The cabinet's DC plus cable has an M4 lug, and it has to be bolted to the end of a resistor. Please design the terminal for it.

It starts in a blind bore, 2.4 mm across and 4.5 mm deep, in a brass end piece, where it is soldered. Datum: the mouth of that bore, on its axis. A sleeve 15 mm across surrounds the bore and ends level with its mouth. The lug, with an M4 screw and nut, must sit beyond the sleeve, so keep the screw's centre at least 6 mm out and close to the axis.

Current is 2.2 A rms at up to 150 °C. The cable is tied nearby and pulls with 5 N at most, in any direction. 900 a year.

A wire curled into an eye makes the plug for the bore and the ring for the screw in one piece, without a joint. I use tinned copper, 2.2 mm thick, which fits the 2.4 mm bore with room for solder.

The loop has a middle radius of 3.3 mm, so it is 4.4 mm wide inside and takes the M4 screw. Before the loop, two opposite 55° bends move the wire aside by 2.8 mm. That brings the screw's centre within 0.5 mm of the axis, 6.9 mm from the bore's mouth. The free end curls back towards the start and leaves a gap too narrow for the screw.

The cable pulls at the end of the lug's barrel, about 17 mm from the screw's centre. With the lug pointing straight out, a sideways pull of 5 N gives 5 × (6.9 + 17) / (π × 2.2³ / 32) = 114 MPa at the mouth. Soft copper yields at 70 MPa or less, so the eye would bend. Before it is made, the wire must change to half-hard brass, also tinned and 2.2 mm thick, which yields at about 300 MPa. Every bend has the same radius and lies in one plane.

CAD program (build123d, mm):

```python
"""Eye. The origin is the wire's start, at the bottom of the bore; the bore's mouth is at Z = 4.5, and Z points out of the bore."""

from build123d import *

NOSE_DEPTH = 4.5
EYE_D, EYE_R = 2.2, 3.3
EYE_PATH = [NOSE_DEPTH + 1, (-55, EYE_R), (55, EYE_R), 1, (180, EYE_R), 1, (58, EYE_R)]


def bent(steps, plane):
    """Middle line of a bent strip or wire, from the plane's origin along its x."""
    with BuildLine() as line:
        at, way = Vector(), Vector(1, 0)
        for step in steps:
            edge = JernArc(at, way, step[1], step[0]) if isinstance(step, tuple) else Line(at, at + way * step)
            at, way = edge @ 1, edge % 1
    return plane * line.wire()


EYE_PLANE = Plane((0, 0, 0), (0, 0, 1), (0, 1, 0))
d = EYE_D
steps = EYE_PATH
plane = EYE_PLANE

path = bent(steps, plane)
with BuildPart() as wire:
    with BuildSketch(Plane(plane.origin, z_dir=plane.x_dir)):
        Circle(d / 2)
    sweep(path=path)

result = wire.part
```
